Design the pinion that a 1 kW servomotor carries on its shaft inside a greased robot gearbox. All distances are from the motor's mounting face. The shaft is 14 mm across with a 5 mm key; it runs from a shoulder at 9 mm to its end at 30 mm, where it has an M5 thread 13 mm deep. The mating wheel has 48 teeth of module 2, lies between 52 and 66 mm, and its axis is 72 mm away.

Two other wheels turn about that same axis. One, 88 mm across, lies between 21 and 35 mm; the other, 112 mm across, begins at 69 mm. The motor gives 7.7 N m at peak and up to 5,500 rpm. We build 200 a year.

The centre distance fixes 24 teeth, 52 mm over the tips. They run from 51 to 67 mm, so they cover the wheel with 1 mm to spare at each side and stop 2 mm short of the large wheel. The hub behind them is 28 mm across and passes the small wheel with 14 mm of room.

The teeth sit well beyond the shaft's end, so the bore is blind. A 7 mm web at its floor takes the end screw, whose head goes down a 10 mm hole through the teeth. A keyway cannot be broached through, so it is slotted into a 5 mm undercut at the floor, where tool and chips run out.

Peak tooth force is 7.7 / 0.024 = 320 N, so wear governs, not strength. The piece is 16MnCr5, turned, hobbed and carburised, then ground where it fits and honed on the flanks, which carburising distorts.

CAD program (CadQuery, mm):

```python
"""J5 pinion."""

import math
import cadquery as cq


def polar(radius, angle):
    return radius * math.cos(math.radians(angle)), radius * math.sin(math.radians(angle))


KEY_WIDTH, KEY_IN_HUB = 5, 2.3  # DIN 6885
LEAD = 0.5  # lead-in chamfer
SHAFT, REACH = 14, 30  # of the motor
MOTOR_WALL = 80
WRIST_MODULE = 2
WRIST_GEAR_WIDTH = 14
PINION_TEETH = 24
WHEEL_AT = 132  # where the teeth of the wheel begin; less MOTOR_WALL, this is the distance from the motor's face
SHOULDER, PINION_SEAT = 9, 39  # from a motor's face to its shaft's shoulder, and to the end screw's head in a wrist pinion
BORE_SPARE, SLOT_RELIEF = 2, 5  # a blind bore goes on beyond the shaft's end, and has an undercut at its floor, where the slotting tool and its chips run out
BACKLASH = 0.1  # taken off each tooth

hub = 14
hole = 5.5 / 2
mouth = 5
low = WHEEL_AT - MOTOR_WALL - 1
high = WHEEL_AT - MOTOR_WALL + WRIST_GEAR_WIDTH + 1
tip = WRIST_MODULE * (PINION_TEETH + 2) / 2
bore = SHAFT / 2
floor = REACH + BORE_SPARE
relief = bore + KEY_IN_HUB + 1.2  # the undercut behind the keyway


def tooth_flank(module, teeth, backlash):
    """Radius and half angle of an involute tooth of 20 degrees, from root to tip."""
    pitch = module * teeth / 2
    base = pitch * math.cos(math.radians(20))
    involute = lambda r: math.tan(math.acos(min(1, base / r))) - math.acos(min(1, base / r))
    start = max(base, pitch - module)
    radii = [pitch - 1.25 * module] + [start + (pitch + module - start) * k / 2 for k in range(3)]
    return [(r, math.degrees((math.pi * module / 2 - backlash) / 2 / pitch + involute(pitch) - involute(r))) for r in radii]


# A hub bored for the motor's shaft, the teeth, and a hole for the end screw
blank = (
    cq.Workplane("XZ")
    .polyline([
        (bore + LEAD, SHOULDER),
        (hub - LEAD, SHOULDER),
        (hub, SHOULDER + LEAD),
        (hub, low),
        (tip, low),
        (tip, high - LEAD),
        (tip - LEAD, high),
        (mouth, high),
        (mouth, PINION_SEAT),
        (hole, PINION_SEAT),
        (hole, floor),
        (relief, floor),
        (relief, floor - SLOT_RELIEF),
        (bore, floor - SLOT_RELIEF),
        (bore, SHOULDER + LEAD),
    ])
    .close()
    .revolve(360, (0, 0, 0), (0, 1, 0))
)

# The gaps between the teeth
flank = tooth_flank(WRIST_MODULE, PINION_TEETH, BACKLASH)
root, root_half = flank[0]
gaps = cq.Workplane("XY", origin=(0, 0, low)).circle(tip + 2).moveTo(*polar(root, -root_half))
for k in range(PINION_TEETH):
    rise, fall = ([polar(r, 360 * k / PINION_TEETH + way * half) for r, half in flank] for way in (-1, 1))
    gaps = (
        gaps.lineTo(*rise[1])
        .threePointArc(rise[2], rise[3])
        .lineTo(*fall[3])
        .threePointArc(fall[2], fall[1])
        .lineTo(*fall[0])
    )
    if k < PINION_TEETH - 1:
        gaps = gaps.lineTo(*polar(root, 360 * (k + 1) / PINION_TEETH - root_half))
gaps = gaps.close().extrude(high - low)

keyway = (
    cq.Workplane("XY")
    .box(bore + KEY_IN_HUB, KEY_WIDTH, REACH - 1 - SHOULDER, centered=(False, True, False))
    .translate((0, 0, SHOULDER))
)

result = blank.cut(gaps).cut(keyway)
```
